- Bottom of an electrical cabinet on a mobile printer, and the fixed band under its door.
- Datum: the deck, at the middle of the door's outer face; x right, y back, z up.
- Side walls' inner faces at x ±198.8; the back panel's inner face at y 223.8. All are welded on.
- M6 threads in the deck at x ±170, y 60 and 130.
- Cables pass down at x -90, y 100, in a grommet for a 40 mm hole.
- The door is 20 mm deep, with its lower edge at z 53.65. It turns on an M4 screw at x 191.5, y 10.5, and weighs about 27 N.
- A door stay's weld stud, flange 5.5 mm, stands at x -8, y 27.5, level with the pivot's seat.
- Indoors, dusty. 300 a year.

One folded sheet does three jobs here: floor, front band and door sill. It is 1.2 mm DC01 steel, which folds and welds well, laser-cut and bent twice.

The band rises 52 mm, so the door clears the sill by 1.65 mm. The sill runs back 32 mm. That passes behind the 20 mm door and gives the stay's stud a seat, with its flange ending 1.75 mm inside the edge. The two bends also stiffen the front, where the door's weight stands.

The pivot's hole is 5.4 mm, for a pressed-in M4 nut, since the sheet is too thin to tap. Four 6.6 mm holes take the deck screws, and a 40 mm hole takes the grommet. The width of 397.6 mm fits between the side walls, so the weld seams lie at the corners and can be ground.

The part in build123d (millimetres):

```python
"""Cabinet floor. The floor and the band under the door."""

from build123d import *

UP = (0, 0, 1)
DOWN = (0, 0, -1)
SIDES = (-1, 1)
CLEAR = {3: 3.4, 4: 4.5, 5: 5.5, 6: 6.6, 8: 9}
CLINCH_HOLE = {3: 4.2, 4: 5.4}
WIDTH = 400
HALF = WIDTH / 2
CABINET_BOLTS = [(side * 170, y) for side in SIDES for y in (60, 130)]
CABLE_WAY = (-90, 100)  # through cabinet floor and deck
FRAME_Y = 225
SHEET_T = 1.21
SILL = 52
SILL_DEPTH = 32
INSIDE = HALF - SHEET_T
FLOOR_LINE = [(SILL_DEPTH, SILL), (0, SILL), (0, 0), (FRAME_Y - SHEET_T, 0)]
HINGE_AT = (191.5, 10.5)


def seat(at, out, along=None):
    """The place at a point whose z looks along out."""
    return Location(Plane(origin=at, z_dir=out, x_dir=along))


def rods(points, way, d, length, mode=Mode.ADD):
    with Locations(*[seat(at, way) for at in points]):
        Cylinder(d / 2, length, align=(Align.CENTER, Align.CENTER, Align.MIN), mode=mode)


def bores(points, way, d, depth):
    rods(points, way, d, depth, Mode.SUBTRACT)


def folded(plane, line, t, length, radius=None):
    """Sheet of thickness t to the left of a line, bent at its corners; the inside radius is t unless given."""
    skin = [Vector(point) for point in line]
    lefts = [Vector(UP).cross(b - a).normalized() for a, b in zip(skin, skin[1:])]
    mitres = [lefts[0], *[(a + b) / (1 + a.dot(b)) for a, b in zip(lefts, lefts[1:])], lefts[-1]]
    other = [point + mitre * t for point, mitre in zip(skin, mitres)]
    with BuildSketch(plane) as section:
        Polygon(*skin, *reversed(other), align=None)
        for k in range(1, len(skin) - 1):
            outer, inner = (skin[k], other[k]) if lefts[k - 1].cross(lefts[k]).Z > 0 else (other[k], skin[k])
            fillet(section.vertices().sort_by_distance(inner)[0], radius or t)
            fillet(section.vertices().sort_by_distance(outer)[0], (radius or t) + t)
    extrude(section.sketch, length, dir=plane.z_dir)


def on_z(z, points):
    return [(x, y, z) for x, y in points]


with BuildPart() as floor:
    folded(Plane.YZ.offset(-INSIDE), FLOOR_LINE, SHEET_T, 2 * INSIDE)
    bores(on_z(0, CABINET_BOLTS), UP, CLEAR[6], SHEET_T)
    bores(on_z(0, [CABLE_WAY]), UP, 40, SHEET_T)
    bores(on_z(SILL, [HINGE_AT]), DOWN, CLINCH_HOLE[4], SHEET_T)

result = floor.part
```
